Fixed body of a robot joint motor, with the stator outside it and the gear inside. Lengths are in mm behind the mounting face; angles run from the cable exit, clockwise as seen from the front.

- Limb: 82 mm ring, eight M4 screws on 73.5, first at 23°.
- Front bearing, 65 outside: 4.5 to 11.5.
- Ring gear, 68.03 × 14: from 12.5. Six 3 × 12 dowels on a 69 circle, first at 50°.
- Bearing retainer, 67.98 pilot: seats at 31. Six M2 screws on 72.5, first at 20°.
- Stator core, 77.04 bore: from 10.2. Key 2 × 2 × 16 at 0°, centred at 20.5.
- Three cable splices, 8.5 wide together: at 3.5, about 3.2 to the clockwise side of 0°, inward to radius 35.3.
- Winding links: inside diameter 82, from 4.7.
- Planets, 60.8 over all, enter from the front.

Peak torque is 170 N m, 149 of it through the dowels. The bearing takes 2.6 kN. At least 100 W flows to the limb. -20 to 50 °C; 1,500 a year.

Heat and torque both leave through this piece, so it is 6061-T6 aluminium, turned from tube and milled.

- **Wall:** 4.5 mm lies between ring gear and stator. The dowel grooves leave 2.5 mm of it outside them. Each dowel presses with 149 / (6 × 0.0345) = 720 N on 2 × 12 mm, or 30 MPa.
- **Web:** its 62.4 mm bore lets the 60.8 mm planets through and still stops the bearing's outer ring.
- **Front:** the 3 mm rim matches the limb's 82 mm ring. Behind it, an 80 mm neck leaves 1 mm to the winding links.
- **Threads:** the M4 holes are tapped 7 mm deep. At peak each screw takes 170 / (8 × 0.03675) = 580 N.
- **Pocket:** 12.6 × 5 mm, milled in from the side to radius 35, it takes the splices and leaves 2.5 mm to the bearing seat.

CAD program (CadQuery, mm):

```python
"""Base. The mounting face is at z = 1, so each z here is 1 more than the brief's length; +z runs to the rear, and 0° is +x."""

import math
import cadquery as cq

EDGE = 0.3
THREAD_MOUTH = 0.15
DRILL_POINT = 140
REAM_STOCK = 0.2
REAM_RUN_OUT = 0.6
PITCH = {2: 0.4, 2.5: 0.45, 4: 0.7, 5: 0.8}  # metric coarse threads
OUTPUT_BEARING, OUTPUT_BEARING_Z = (50, 65, 7, 54.5, 62), 5.5  # 6810-2RS
BORE_PRESS = 0.02  # about N6; warm aluminium lets go of an outer ring, so it is also bonded with retaining compound for 180 C
RING_D = 68
RING_Z = 13.5
RING_DOWELS = 6
RING_DOWEL_D = 3
DOWEL_CIRCLE = 69
DOWEL_ANGLE = 50
MOUNT_Z, MOUNT_D, MOUNT_T = 1, 82, 3
MOUNT_HOLES, MOUNT_CIRCLE, MOUNT_ANGLE = 8, 73.5, 23
MOUNT_THREAD, MOUNT_DEPTH = 4, 7  # depth
NECK_D, STATOR_SEAT_D, BASE_END_Z, WEB_BORE = 80, 77, 32, 62.4
KEY_W, KEY_L, KEY_Z, KEYWAY_DEPTH = 2, 16, 21.5, 1.2  # DIN 6885 A 2x2x16
POCKET_L, POCKET_W, POCKET_Z, POCKET_OFFSET, POCKET_FLOOR_R = 12.6, 5, 5, 3.2, 35  # for the leads' splices; it also takes the rear 1.5 mm of the rim
RETAINER_SCREWS, RETAINER_CIRCLE = 6, 72.5
RETAINER_THREAD = 2
RETAINER_DEPTH = 5
RETAINER_ANGLE = DOWEL_ANGLE - 180 / RETAINER_SCREWS
CORE_Z = 11.2


def broken(corners):
    """(diameter, z) points from (diameter, z[, chamfer]) corners."""
    points = []
    for k, (d, z, *size) in enumerate(corners):
        if not size:
            points.append((d, z))
        for d2, z2, *_ in (corners[k - 1], corners[(k + 1) % len(corners)]) if size else ():
            share = size[0] / math.hypot((d2 - d) / 2, z2 - z)
            points.append((d + (d2 - d) * share, z + (z2 - z) * share))
    return points


def turned(corners):
    """A turned piece from the corners of its half section."""
    points = [(d / 2, z) for d, z in broken(corners)]
    return cq.Workplane("XZ").polyline(points).close().revolve(360, (0, 0, 0), (0, 1, 0))


def cone(d):
    return d / 2 / math.tan(math.radians(DRILL_POINT / 2))


def blind_hole(d, depth, drill, drill_depth, mouth):
    """A tapped or reamed hole from z = 0 toward +z, with its drill's point and a chamfered mouth."""
    return turned([(0, 0), (d + 2 * mouth, 0), (d, mouth), (d, depth), (drill, depth), (drill, drill_depth), (0, drill_depth + cone(drill))])


def tap_drill(d):
    return d - PITCH[d]


def tap_drill_depth(d, depth):
    return depth + 2 * PITCH[d]


def tapped(d, depth):
    return blind_hole(d, depth, tap_drill(d), tap_drill_depth(d, depth), THREAD_MOUTH)


def reamed(d, depth, mouth):
    return blind_hole(d, depth, d - REAM_STOCK, depth + REAM_RUN_OUT, mouth)


def from_rear(z):
    """A face that looks to the rear: holes placed on it point to the front, and its angles run backward."""
    return cq.Workplane(cq.Plane(origin=(0, 0, z), xDir=(1, 0, 0), normal=(0, 0, -1)))


OUTPUT_SEAT_Z = OUTPUT_BEARING_Z + OUTPUT_BEARING[2]
BASE_SEAT_D = OUTPUT_BEARING[1] - BORE_PRESS

base = turned([
    (BASE_SEAT_D, MOUNT_Z, EDGE), (MOUNT_D, MOUNT_Z, EDGE), (MOUNT_D, MOUNT_Z + MOUNT_T, EDGE), (NECK_D, MOUNT_Z + MOUNT_T),
    (NECK_D, CORE_Z), (STATOR_SEAT_D, CORE_Z), (STATOR_SEAT_D, BASE_END_Z, EDGE), (RING_D, BASE_END_Z, EDGE), (RING_D, RING_Z),
    (WEB_BORE, RING_Z), (WEB_BORE, OUTPUT_SEAT_Z), (BASE_SEAT_D, OUTPUT_SEAT_Z)])

mount_holes = (
    cq.Workplane("XY", origin=(0, 0, MOUNT_Z))
    .polarArray(MOUNT_CIRCLE / 2, MOUNT_ANGLE, 360, MOUNT_HOLES)
    .eachpoint(tapped(MOUNT_THREAD, MOUNT_DEPTH).val(), useLocalCoordinates=True)
)

# threads for the retainer and grooves for the ring gear's dowels
retainer_holes = (
    from_rear(BASE_END_Z)
    .polarArray(RETAINER_CIRCLE / 2, -RETAINER_ANGLE, 360, RETAINER_SCREWS)
    .eachpoint(tapped(RETAINER_THREAD, RETAINER_DEPTH).val(), useLocalCoordinates=True)
)
dowel_grooves = (
    from_rear(BASE_END_Z)
    .polarArray(DOWEL_CIRCLE / 2, -DOWEL_ANGLE, 360, RING_DOWELS)
    .eachpoint(reamed(RING_DOWEL_D, BASE_END_Z - RING_Z, EDGE).val(), useLocalCoordinates=True)
)

keyway = (
    cq.Workplane("YZ", origin=(STATOR_SEAT_D / 2 - KEYWAY_DEPTH, 0, KEY_Z))
    .slot2D(KEY_L, KEY_W, 90)
    .extrude(KEY_W)
)

# the splices' pocket opens toward +x
pocket = (
    cq.Workplane("YZ", origin=(POCKET_FLOOR_R, POCKET_OFFSET, POCKET_Z))
    .slot2D(POCKET_L, POCKET_W)
    .extrude(MOUNT_D / 2)
)

result = base.cut(mount_holes).cut(retainer_holes).cut(dowel_grooves).cut(keyway).cut(pocket)
```
